Hold a 4.5 kg battery down in a robot's tub, even when the robot is turned over for repair: 44 N. The user must be able to free it without tools. One per robot, so 300 a year.

The battery is 250 long (x), 175 wide and 80 high, and stands on the tub's flat floor, the datum. Partitions already hold it across its width; nothing holds it along x. Two M5 studs, 14 mm tall above the floor, stand at x ±146 on its centre line, and take knurled nuts 20 mm across. Two lifting loops on top leave 44 mm free between them. Ribs of the lid come down to 100 mm above the floor, and the tub's walls are at x ±183.

A foam pad, 6 mm thick, goes on top of the battery and should be squeezed by 2 mm. The tub is dry inside.

A hat-shaped strip does both jobs: its top holds the battery down and its legs stop it along x. It has four bends in 2 mm 5052-H32, laser cut and anodised.

The width is 30 mm, which passes between the lifting loops with 7 mm on each side. Inside, the strap is 253 mm wide, so the battery has 1.5 mm at each end. It is 84 mm high, which is the battery plus the pad squeezed to 4 mm. The top is then at 86 mm, well below the lid's ribs.

With the robot upside down, 44 N spread over the span bends the top with 44 x 253 / 8 = 1.4 N m at most. On 30 by 2 mm that is 70 MPa. The foam's squeeze doesn't add to it: the weight first takes the battery's pressure off the floor, so the strap carries the weight or the squeeze, whichever is larger.

The feet reach x ±156. Their holes are 6.6 mm for the M5 studs, which leaves 0.8 mm all round for errors in four folds.

CAD program (build123d, mm):

```python
"""Battery strap."""

import math
from build123d import *

BATTERY = (250, 175, 80)
BATTERY_Y = 100
STRAP_W, STRAP_T, STRAP_STUD_X, STRAP_FOOT, PAD_FOAM, PAD_SQUEEZE = 30, 2, 146, 156, 6, 2
CLEAR = {3: 3.4, 4: 4.5, 5: 5.5, 6: 6.6, 8: 9, 10: 10.5}
X, Y, Z = Vector(1, 0, 0), Vector(0, 1, 0), Vector(0, 0, 1)
DOWN = (Align.CENTER, Align.CENTER, Align.MAX)


def on(x, y, z, up=Z, across=None):
    """A place whose z axis points along up."""
    return Location(Plane((x, y, z), x_dir=across or (Y if abs(Vector(up).X) > 0.9 else X), z_dir=up))


def rounded(corners, radii):
    """Start, middle and end of the arc at each inner corner of a line."""
    arcs = []
    for a, p, b, radius in zip(corners, corners[1:], corners[2:], radii):
        u, v = (a - p).normalized(), (b - p).normalized()
        half = math.radians(u.get_angle(v)) / 2
        arcs.append((p + u * (radius / math.tan(half)), p + (u + v).normalized() * (radius / math.sin(half) - radius), p + v * (radius / math.tan(half))))
    return arcs


def folded(line, thickness, radii):
    """Section of a bent sheet: line is one face, the metal lies to its left, radii are the inside ones."""
    near = [Vector(*p) for p in line]
    left = [Z.cross(b - a).normalized() for a, b in zip(near, near[1:])]
    far = [p + (m + n) * (thickness / (1 + m.dot(n))) for p, m, n in zip(near, left[:1] + left, left + left[-1:])]
    turns_left = [m.cross(n).Z > 0 for m, n in zip(left, left[1:])]
    with BuildSketch() as section:
        with BuildLine():
            for face, outside in ((near, True), (far, False)):
                last = face[0]
                for start, middle, end in rounded(face, [r + thickness * (turn == outside) for r, turn in zip(radii, turns_left)]):
                    Line(last, start)
                    ThreePointArc(start, middle, end)
                    last = end
                if (face[-1] - last).length > 1e-4:
                    Line(last, face[-1])
            Line(near[0], far[0])
            Line(near[-1], far[-1])
        make_face()
    return section.sketch


def holes(places, d, depth, point=False):
    """Holes that go in along -z of each place; a blind one ends in the drill's point."""
    with Locations(*places):
        Cylinder(d / 2, depth, align=DOWN, mode=Mode.SUBTRACT)
        if point:
            with Locations((0, 0, -depth)):
                Cone(0, d / 2, 0.3 * d, align=DOWN, mode=Mode.SUBTRACT)


STRAP_STUDS = [(side * STRAP_STUD_X, BATTERY_Y) for side in (-1, 1)]
STRAP_H = BATTERY[2] + PAD_FOAM - PAD_SQUEEZE

x = BATTERY[0] / 2 + 1.5
with BuildPart() as strap:
    extrude(Plane.XZ * folded([(-STRAP_FOOT, 0), (-x, 0), (-x, STRAP_H), (x, STRAP_H), (x, 0), (STRAP_FOOT, 0)], STRAP_T, [STRAP_T] * 4), amount=STRAP_W / 2, both=True)
    fillet(strap.edges().filter_by(Axis.Z).filter_by(lambda e: abs(e.center().X) > STRAP_STUD_X), 5)
    holes([on(x, 0, STRAP_T) for x, _ in STRAP_STUDS], CLEAR[6], STRAP_T)

result = strap.part
```
